Two legs of a drone's landing gear meet under the fuselage plate, and this bracket joins them to it. One sits at the front and one at the rear. x is from the aircraft's middle, y the height above the floor, and z = 0 the face the legs are bolted to, with the legs on the negative side.

- Plate underside at y = 198.4. Two M2.5 screws go up through it at x = ±33.9, z = -11, into threaded inserts in the arms above.
- Legs: 8 mm thick, each on an M3 x 16 screw at (±50, 182.5) with a cap nut behind that takes 3 mm of thread. Their tops slope up from y = 190.5 at x = 27 to 194.1 at x = 52.
- Two 8 mm tubes, gripped by the legs, pass through at (±27, 183).
- A hard landing brings 40 N upward on each leg, at x = ±136. A sideways catch brings up to 57 N on one leg, at y = 10.
- 4,000 a year.

The landing force arrives far outside the screws: 40 N x (136 - 33.9) mm = 4.1 N m, and it crosses the bracket from one leg to the other. So the main element is an upright web, 3 mm thick and 25.4 mm deep, which keeps its full depth between the legs. At the tube holes the web alone would see about 15 MPa, moderate for ABS. The sideways catch, 57 N x 173 mm = 9.9 N m, would more than double that, near the limit, so it must be tested.

The flange, also 3 mm thick, lies against the plate and carries the two screws. It ends at x = 42, where it clears the legs' sloping tops by almost 3 mm. A radius of 1.5 mm inside the corner spares it a notch, and 3 mm outside holds the wall there to about 3.7 mm; an even 3 mm would take 4.5 mm outside.

Bosses at the leg screws make the bracket 5 mm thick there. With 8 mm of leg, a 16 mm screw has 3 mm left for the cap nut. The tubes slide through 8.2 mm holes, and keep each leg from turning about its one screw.

It is moulded, with a side core for the flange's seating face, which therefore needs no draft.

The part in CadQuery (millimetres):

```python
"""Crown. Lies on its web; z = 0 is the face that the legs are bolted to."""

import math
import cadquery as cq

DECK_Z = 200  # top of the bottom plate
PLATE_T = 1.6
DRAFT = 1
POST_X = 61.5
POST_Y = 13.5
M25_CLEAR = 2.7
M3_CLEAR = 3.4
TUBE_OD = 8
RAIL_X, RAIL_Z = 27, 183  # inside the gear screws, so that a straight key reaches them
LEG_Y = 60
LEG_T = 8
LEG_BOLT = (50, 182.5)
CROWN_T, CROWN_HALF, CROWN_FLANGE, CROWN_BOSS_D, CROWN_BOSS = 3, 42, 18, 9, 5
CROWN_FILLET, CROWN_ROUND = CROWN_T / 2, CROWN_T  # inside and outside of the corner between web and flange
CROWN_Z = DECK_Z - PLATE_T
CROWN_WEB, CROWN_WEB_R = [(57, 173), (57, 191)], 4  # at full depth from leg to leg, since the skids' moment crosses it
GEAR_X, GEAR_Y = (POST_X - POST_Y) / math.sqrt(2), (POST_X + POST_Y) / math.sqrt(2)  # the crowns share four arm screws, 68 apart


def both_sides(corners):
    """The corners of the +x half, and their mirror images in reverse."""
    return [*corners, *[(-x, y) for x, y in reversed(corners)]]


def tan(degrees):
    return math.tan(math.radians(degrees))


CROWN_HOLE_Z = GEAR_Y - LEG_Y - LEG_T / 2  # of the two screws, from the web's inner face

depth = CROWN_FLANGE - CROWN_T
lean = tan(0.7)


def under(z):
    return CROWN_Z - CROWN_T - (z - CROWN_HOLE_Z) * lean


web = (
    cq.Workplane("XY")
    .polyline(both_sides([*CROWN_WEB, (CROWN_HALF + 3, CROWN_Z)]))
    .close()
    .extrude(CROWN_T)
    .edges("|Z and (>X or <X)")
    .fillet(CROWN_WEB_R)
)
flange = (
    cq.Workplane("XY")
    .polyline(both_sides([(CROWN_HALF, under(0)), (CROWN_HALF, CROWN_Z)]))
    .close()
    .workplane(offset=-depth)
    .polyline(both_sides([(CROWN_HALF - 3, under(-depth)), (CROWN_HALF - 3, CROWN_Z)]))
    .close()
    .loft()
)
crown = (
    web.union(flange)
    .edges(cq.selectors.NearestToPointSelector((0, under(0), 0)))
    .fillet(CROWN_FILLET)
)

corner = cq.Workplane("YZ", origin=(0, CROWN_Z - CROWN_ROUND, CROWN_T - CROWN_ROUND))
rounding = (
    corner.rect(2 * CROWN_ROUND, 2 * CROWN_ROUND, centered=False)
    .extrude(CROWN_WEB[-1][0], both=True)
    .cut(corner.circle(CROWN_ROUND).extrude(CROWN_WEB[-1][0], both=True))
)
crown = crown.cut(rounding)

gear_screws = (
    cq.Workplane("XZ", origin=(0, CROWN_Z, CROWN_HOLE_Z))
    .pushPoints([(GEAR_X, 0), (-GEAR_X, 0)])
    .circle(M25_CLEAR / 2)
    .extrude(1.5 * CROWN_T, both=True)
)
crown = crown.cut(gear_screws)

boss = cq.Solid.makeCone(CROWN_BOSS_D / 2, CROWN_BOSS_D / 2 - CROWN_BOSS * tan(2 * DRAFT), CROWN_BOSS)
for s in (1, -1):
    crown = crown.union(cq.Workplane(obj=boss.translate(cq.Vector(s * LEG_BOLT[0], LEG_BOLT[1], 0))))

for (x, y), d in (((RAIL_X, RAIL_Z), TUBE_OD + 0.2), (LEG_BOLT, M3_CLEAR)):
    crown = crown.cut(cq.Workplane("XY").pushPoints([(x, y), (-x, y)]).circle(d / 2).extrude(CROWN_BOSS))

result = crown
```
